A 7 kg battery slides by hand into a bay from behind, and two strips above it must guide it in and keep it from jumping. The pack is 400 mm long with a flat aluminium top, which lies 5.65 mm below an aluminium tray. Its plug can move 2 mm up or down in the connector, so the pack must rise clearly less than that. Measured back from the pack's front face, the tray has M4 nuts at 80, 160 and 306 mm and ends at 340 mm. Knocks of 2 g lift the pack with about 140 N. Dust gets in, and nobody will grease the strips. 400 are needed a year.

Acetal slides on aluminium without grease and doesn't scratch it, so each strip is sawn, milled and drilled from acetal. It is 19 mm wide and 330 mm long, and ends level with the tray.

The thickness sets the play. At 5 mm it leaves 0.65 mm over the pack, a third of what the plug allows, so a knock lands on the strip before it reaches the contacts.

The last 25 mm at the rear taper to 0.6 mm. A pack held about 4 mm too high still runs under the ramp and is led down.

Three countersunk M4 screws hold the strip. The countersinks are cut larger than the heads need, which sinks the heads 0.45 mm below the sliding face. About 2.3 mm of straight hole remains under each cone.

The part in CadQuery (millimetres):

```python
"""Top slide. Holds the pack down with 0.65 of play, a third of what its plug has in the connector.

Drawn upside down: z = 0 lies on the tray's underside and z points down to the pack. y runs to the rear, and the pack's front face is at y = 20.
"""

import cadquery as cq

CLEAR = {3: 3.4, 4: 4.5, 5: 5.5, 6: 6.6, 8: 9}
SLIDE_W = 19.05
TOP_SLIDE_T, TOP_SLIDE_SPAN, TOP_SLIDE_SCREWS = 5, (30, 360), (100, 180, 326)
RAMP_L = 25
RAMP_TIP = 0.6

span = TOP_SLIDE_SPAN
t = TOP_SLIDE_T
screws = TOP_SLIDE_SCREWS

result = (
    cq.Workplane("YZ")
    .polyline([(span[0], 0), (span[1], 0), (span[1], RAMP_TIP), (span[1] - RAMP_L, t), (span[0], t)])
    .close()
    .extrude(SLIDE_W / 2, both=True)
    # For ISO 10642 heads
    .copyWorkplane(cq.Workplane("XY", origin=(0, 0, t)))
    .pushPoints([(0, y) for y in screws])
    .cskHole(CLEAR[4], 2 * 1.12 * 4.4, 90)  # the heads lie under the sliding face
)
```
